- Lower half of a clamp near the tip of a drone's spraying boom, where two stays pull up on the pipe.
- Datum: the pipe's axis. The pipe is carbon, 12 mm across, and may be squeezed but not drilled.
- The upper clamp half has M4 clearance holes 11.5 mm to each side of the axis and is 34 mm wide.
- Each M4 screw also holds a stay's eye on top. It comes from above and ends 6.2 mm below the axis.
- There is no room for loose nuts to be held in the field.
- Load: about 16 N along each stay in a hard landing; screws tightened to 0.8 N m.
- Spray mist; small mass matters at the tip.
- 1,000 a year.

With no nuts allowed, the saddle itself has to be the nut. It is therefore metal, 6061-T6, with two M4 threads right through it. The screws reach 6.2 mm below the axis and engage about 6 mm, one and a half diameters.

The block is 34 mm wide, 12 mm along the pipe and reaches 9 mm below the axis. That leaves 3 mm under the pipe, and 3.5 mm of metal on each side of each thread. The stays' 16 N is small against this; thread length and clamping decide the size.

The seat has the pipe's 6 mm radius. The upper face lies 0.25 mm below the axis, so the screws squeeze the pipe rather than close metal on metal. Twelve millimetres of length spreads that grip on the thin carbon.

Corners are rounded to 4 mm, as people handle the boom here. It is milled and tumbled.

CAD program (build123d, mm):

```python
"""Pipe saddle, drawn upside down: the pipe's axis is the x axis, and z points down from it."""

from build123d import *

CLAMP_GAP = 0.5
PIPE_D = 12
PIPE_CLAMP_W, PIPE_CLAMP_H, PIPE_CLAMP_T, PIPE_CLAMP_BOLT, PIPE_CLAMP_ROUND = 34, 9, 12, 11.5, 4
hole_d = 4

with BuildPart() as clamp:
    with BuildSketch(Plane.XY.offset(CLAMP_GAP / 2)):
        RectangleRounded(PIPE_CLAMP_T, PIPE_CLAMP_W, PIPE_CLAMP_ROUND)
        with GridLocations(0, 2 * PIPE_CLAMP_BOLT, 1, 2):
            Circle(hole_d / 2, mode=Mode.SUBTRACT)
    extrude(amount=PIPE_CLAMP_H - CLAMP_GAP / 2)
    with BuildSketch(Plane.YZ):
        Circle(PIPE_D / 2)
    extrude(amount=PIPE_CLAMP_T, both=True, mode=Mode.SUBTRACT)

result = clamp.part
```
